Between a welded steel deck and a slewing bearing we need a true seat. Everything is centred on the bearing's axis.

The bearing's fixed inner ring has a bore of 307 and twenty M16 threads on a 343 circle, open downward. Its turning outer ring begins at a diameter of 400, with its underside 10 mm above the seat. From that underside hang screw heads, 16 high and 24 across, on a 457 circle; they must sweep clear of the deck. Live brush gear fills the middle up to a diameter of 222. A grease gun 20 mm across comes up at a radius of 140, at 171 degrees from the first M16 thread.

The bearing passes on a moment of 13 kN m. It dislikes an uneven seat, and welding will warp the deck. Quantity: 60 a year.

The seat must be flat after welding, so the ring is laser cut from S355 plate, welded to the deck and only then milled. Four 9 mm holes hold it down during that cut.

The finished height of 22 mm keeps the screw heads well off the deck. They hang 16 mm below a ring that is 10 mm above the seat, so 22 + 10 − 16 leaves 16 mm over the deck.

The outside is 400 mm, where the turning ring begins, so the inner ring is backed over its full width. The bore of 240 leaves 9 mm to the live brush gear. A spigot 3 mm high and 306.9 mm across centres the bearing with 0.1 mm of play.

Twenty 17.5 mm holes take the screws. The moment puts 4 × 13/(20 × 0.343) = 7.6 kN on the worst one, little for a tightened M16. A 22 mm hole lets the grease gun through.

The model, in CadQuery:

```python
"""Seat ring."""

from math import cos, radians, sin
import cadquery as cq

SEAT_D, SEAT_BORE, SEAT_T, SEAT_SPIGOT, SEAT_HOLD_R = 400, 240, 22, 3, 137
RING_ID = 307
INNER_PCD = 343
RING_BOLTS = 20
GREASE_ANGLE, GUN_HOLE_R, GUN_HOLE_D = 171, 140, 22     # a grease gun reaches the inner ring's nipple through deck and seat ring
HOLD_D = 9
REGISTER_PLAY = 0.1
CLEARANCE = {4: 4.5, 5: 5.5, 6: 6.6, 8: 9, 10: 11, 12: 13.5, 16: 17.5}


def polar(radius, angle, centre=(0, 0)):
    return (centre[0] + radius * cos(radians(angle)), centre[1] + radius * sin(radians(angle)))


def circle_of(radius, count, start=0):
    return [polar(radius, start + 360 * k / count) for k in range(count)]


GUN_HOLE = polar(GUN_HOLE_R, GREASE_ANGLE)
INNER_HOLES = circle_of(INNER_PCD / 2, RING_BOLTS)
SEAT_HOLD_HOLES = [polar(SEAT_HOLD_R, a) for a in (30, 150, 210, 330)]

spigot = (RING_ID - REGISTER_PLAY) / 2
seat = (
    cq.Workplane("XY")
    .circle(SEAT_D / 2)
    .extrude(SEAT_T)
    .faces(">Z")
    .workplane()
    .circle(spigot)
    .extrude(SEAT_SPIGOT)
    .faces(">Z")
    .edges()
    .chamfer(1)
    .faces(">Z")
    .workplane()
    .hole(SEAT_BORE)
    .pushPoints(INNER_HOLES)
    .hole(CLEARANCE[16])
    .pushPoints(SEAT_HOLD_HOLES)       # held by these while its seat is cut
    .hole(HOLD_D)
    .pushPoints([GUN_HOLE])
    .hole(GUN_HOLE_D)
)

result = seat
```
